The lifting cylinder of a 2 t pallet truck stands on a pin held by two equal supports, one either side of its eye, on the steel upright of the drive frame. Design that support.

- The pin is 25 mm in diameter and horizontal, its axis 40 mm from the upright's face.
- The cylinder's eye is 20 mm thick and rocks about 4° on the pin.
- At the relief valve the cylinder pushes down with 28.5 kN, shared by the two supports.
- On one of the pair, a 6 x 6 x 16 mm steel bar must sit flat on the outer face, 14 to 20 mm above the pin's axis, to keep the pin from turning.
- On the side away from the upright, a moving wall comes within 38 mm of the axis.
- Both supports must line up well enough for the pin to slide in by hand.
- 400 a year.

The load is 28.5 / 2 = 14.25 kN straight down, 40 mm out from the upright, so each support is a short bracket with 570 N m at its root.

A flat plate does this. It is laser-cut from 15 mm S355, drilled, and welded edge-on to the upright. Its root is 83 mm high, which gives 570,000 / 17,200 mm³ = 33 MPa in bending. Most of that height, 55 mm, lies below the pin, so the plate props the load from underneath; 28 mm lies above. The pin bears on 25 x 15 mm at 38 MPa.

Round the hole the edge is a 26 mm radius. That backs the whole locking bar with room for its weld, and leaves 12 mm to the moving wall.

Welding moves plates a little, so the hole is 25.25 mm and the pair is welded on a common mandrel.

CAD program (build123d, mm):

```python
"""Ram foot, one of the cylinder's two supports. The pin's axis is z, with the origin at mid-thickness; x points to the upright, y up."""

from functools import cache
from math import acos, atan2, cos, degrees, hypot, radians, sin
from build123d import *

LUG = 15  # plate thickness
BIG_PIN = 25
LUG_PLAY = 0.25
RAM_FOOT = (290, 400)


def polar(at, length, angle):
    return (at[0] + length * cos(radians(angle)), at[1] + length * sin(radians(angle)))


BULKHEAD_X = 330


def holes(points, d):
    with Locations(*points):
        Circle(d / 2, mode=Mode.SUBTRACT)


def belt(*wheels):
    """The face inside a band laid anticlockwise round circles (u, v, radius); radius 0 is a corner."""
    ways = [degrees(atan2(b[1] - a[1], b[0] - a[0]) - acos((a[2] - b[2]) / hypot(b[0] - a[0], b[1] - a[1]))) for a, b in zip(wheels, wheels[1:] + wheels[:1])]
    edges = []
    for k, a in enumerate(wheels):
        b, came, goes = wheels[(k + 1) % len(wheels)], ways[k - 1], ways[k]
        if a[2]:
            edges.append(Edge.make_three_point_arc(*(polar(a, a[2], came + (goes - came) % 360 * f) for f in (0, 0.5, 1))))
        edges.append(Edge.make_line(polar(a, a[2], goes), polar(b, b[2], goes)))
    return Face(Wire(edges))


@cache
def make_ram_foot():
    wall = BULKHEAD_X - RAM_FOOT[0]
    with BuildPart() as p:
        with BuildSketch():
            add(belt((0, 0, 26), (wall, -55, 0), (wall, 28, 0)))
            holes([(0, 0)], BIG_PIN + LUG_PLAY)
        extrude(amount=LUG / 2, both=True)
    return p.part


result = make_ram_foot()
```
